To brake an air cylinder over its last 20 mm or so, a sleeve ahead of the piston plugs the exhaust. It slips over a 13.95 mm stem and is clamped with about 8 kN between the piston and the rod's 19.96 mm shoulder. Measured from the piston's face in its end position, the seal's lip lies 3.4 mm ahead; it floats, is 24.1 across when free and stretches to 25. A ring with a 27 mm bore surrounds it, and the rod's bush begins at 27 mm. Entry is at up to 1 m/s, and an unbraked landing puts 30 kN through the part. 20,000 a year.

Diameter follows from the lip: 25 stretches it fully and leaves 1 mm to the ring around it. The length of 26 stops 1 mm short of the bush. The nose tapers from 25 to 22 over the last 3 mm, so it enters the floating lip without cutting it. The taper meets the 24.1 lip 2.1 mm behind the tip, so braking lasts 26 - 2.1 - 3.4 = 20.5 mm.

The narrow place is the end on the rod's shoulder. With a 0.5 chamfer in the bore, 136 mm² bears there, and 30 kN gives 220 MPa. That is under the yield of 6061-T6, about 276 MPa, but a softer alloy would be crushed. It is turned from bar and anodised, for a hard face against the seal.

CAD program (build123d, mm):

```python
"""Cushion sleeve."""

from build123d import *

EDGE = 0.5
STEM_BORE = 14
SLEEVE_D, SLEEVE = 25, 26
SLEEVE_TAPER, SLEEVE_NOSE_D = 3, 22  # finds the floating cushion seal
UP = (Align.CENTER, Align.CENTER, Align.MIN)
DOWN = (Align.CENTER, Align.CENTER, Align.MAX)


def rims(part, d, *levels):
    """The round edges of diameter d at these heights."""
    return [e for e in part.edges().filter_by(GeomType.CIRCLE) if abs(2 * e.radius - d) < 0.001 and any(abs(e.center().Z - z) < 0.001 for z in levels)]


def sleeve_outside():
    """The sealing face and the lead-in of the sleeve, still without its bore; z = 0 lies on the piston."""
    with BuildPart() as sleeve:
        Cylinder(SLEEVE_D / 2, SLEEVE - SLEEVE_TAPER, align=UP)
        with Locations((0, 0, SLEEVE)):
            Cone(SLEEVE_D / 2, SLEEVE_NOSE_D / 2, SLEEVE_TAPER, align=DOWN)
    return sleeve.part


outside = sleeve_outside()
with BuildPart() as sleeve:
    add(outside)
    Hole(STEM_BORE / 2)
    chamfer(rims(sleeve, STEM_BORE, SLEEVE), EDGE)

result = sleeve.part
```
